This is the drive pulley for the tool rotation of a robot arm, 1,000 a year. Measure z from the underside of the gearbox's plate, z up. The gearbox's output face is at z = −7, with a Ø14 centring recess over 3 mm deep and six M4 threads, 7.5 mm deep, on Ø30. A 25 mm wide AT5 belt runs with its middle at z = −23.5; the pulley needs 44 teeth and mustn't lose motion on reversal. Rings of 60 mm bore, 1.5 mm thick, are pressed on at both sides to guide the belt. Below, a ball bearing of 17 mm bore sits from z = −46.5 to −39.5; its inner ring is Ø21.2 outside. The room round the pulley is Ø77.

Torque peaks at 27 N m, and the belt pulls sideways with 780 N all the time. The top speed is about 280 rpm.

The belt's constant 780 N acts between gearbox and lower bearing, 16.5 mm from one and 19.5 mm from the other, so the pulley is a solid body held at both ends. I choose 7075-T6: lighter than steel, and strong enough for the bearing stub. The teeth are hobbed on the bar.

The toothed face is 27 mm long. The grooves are 3.6 mm wide like the belt's tooth, because 0.2 mm more would cost 0.3° at each reversal. Seats of Ø60.06 take the rings.

On top, a 3 mm pilot of Ø13.98 centres it in the gearbox. Six 4.5 mm holes run right through, with 8 mm deep counterbores from below that leave 23.5 mm under the heads. M4 × 30 screws then enter the gearbox by 6.5 mm. Peak torque is 27 / 0.015 / 6 = 300 N a screw.

The stub is Ø17.01, and its Ø20.6 shoulder touches only the bearing's inner ring.

The part in CadQuery (millimetres):

```python
"""J4 pulley."""

import math
import cadquery as cq

FIT = 0.006  # on the stub's radius, for a press fit in the ball bearing
BELT_PITCH = 5
BELT_TOOTH = 3.6
TOOTH_H = 1.2
TOOTH_ANGLE = 25
BELT4 = dict(teeth=132, width=25, drive=44, driven=44, drop=23.5)
J4_FLANGE = (30, 37.5)
RIM_FLANGE_T = 1.5
RIM_PRESS = 0.03  # on the radius under a pulley flange
J4_STUB_R = 8.5
J4_RACE_R = 10.6
J4_BEARING_W = 7
CLEAR = {3: 3.4, 4: 4.5, 5: 5.5, 6: 6.6, 8: 9, 10: 11}
HEAD = {3: 5.5, 4: 7, 5: 8.5, 6: 10, 8: 13, 10: 16}


def pulley_r(teeth):
    """The tip radius of an AT5 pulley."""
    return round(BELT_PITCH * teeth / math.tau - 0.61, 2)


def chamfered(profile):
    """The corners (r, z) of a turned profile; a third number breaks that corner."""
    points = []
    for before, point, after in zip([profile[-1], *profile], profile, [*profile[1:], profile[0]]):
        if len(point) == 2:
            points.append(point)
            continue
        for other in (before, after):
            share = point[2] / math.dist(point[:2], other[:2])
            points.append(tuple(a + (b - a) * share for a, b in zip(point[:2], other[:2])))
    return points


def groove_width(depth):
    """The width of an AT5 groove that far under the pulley's rim; the belt's tooth fills it."""
    return BELT_TOOTH - 2 * depth * math.tan(math.radians(TOOTH_ANGLE))


def tooth_gaps(teeth, z0, z1):
    """The AT5 grooves of a pulley; the belt's teeth rest on their floors."""
    rim = pulley_r(teeth)
    flank = [(math.sqrt((rim - depth) ** 2 - groove_width(depth) ** 2 / 4), groove_width(depth) / 2) for depth in (TOOTH_H, -0.2)]
    gap = (
        cq.Workplane("XY", origin=(0, 0, z0))
        .polyline([(rim - TOOTH_H, 0), *[(x, -y) for x, y in flank], (rim + 0.5, 0), *flank[::-1]])
        .close()
        .extrude(z1 - z0)
        .val()
    )
    return cq.Workplane("XY").polarArray(0, 0, 360, teeth).eachpoint(lambda loc: gap.moved(loc), True)


def teeth_z(belt):
    return tuple(s * (belt["width"] / 2 + 1) - belt["drop"] for s in (-1, 1))


def drive_rim(belt, flange):
    """The toothed rim between the seats of its two flanges, from below."""
    (z0, z1), seat, rim = teeth_z(belt), flange[0] + RIM_PRESS, pulley_r(belt["drive"])
    return [(seat, z0 - RIM_FLANGE_T, 0.2), (seat, z0), (rim, z0), (rim, z1), (seat, z1), (seat, z1 + RIM_FLANGE_T, 0.2)]


OUTPUT_Z, J4_WEB = -7, 23.5  # the planetary gear's output face, and the pulley's thickness under its screws
J4_RIM = drive_rim(BELT4, J4_FLANGE)
J4_END = J4_RIM[0][1]
J4_BEARING_Z = J4_END - 1 - J4_BEARING_W
J4_PULLEY_PROFILE = [(0, J4_BEARING_Z), (J4_STUB_R + FIT, J4_BEARING_Z, 0.5), (J4_STUB_R + FIT, J4_END - 1), (J4_RACE_R - 0.3, J4_END - 1), (J4_RACE_R - 0.3, J4_END), *J4_RIM,
                     (20, J4_RIM[-1][1]), (20, OUTPUT_Z), (6.99, OUTPUT_Z), (6.99, OUTPUT_Z + 3, 0.5), (0, OUTPUT_Z + 3)]
teeth = BELT4["drive"]
span = teeth_z(BELT4)

wheel = (
    cq.Workplane("XZ")
    .polyline(chamfered(J4_PULLEY_PROFILE))
    .close()
    .revolve(360, (0, 0), (0, 1))
    .cut(tooth_gaps(teeth, *span))
)

# the output bolts, sunk from below
below = cq.Workplane(cq.Plane(origin=(0, 0, J4_END), xDir=(1, 0, 0), normal=(0, 0, -1)))
result = (
    wheel.copyWorkplane(below)
    .polarArray(30 / 2, 0, 360, 6)
    .cboreHole(CLEAR[4], HEAD[4] + 1, OUTPUT_Z - J4_END - J4_WEB, depth=OUTPUT_Z - J4_END)
)
```
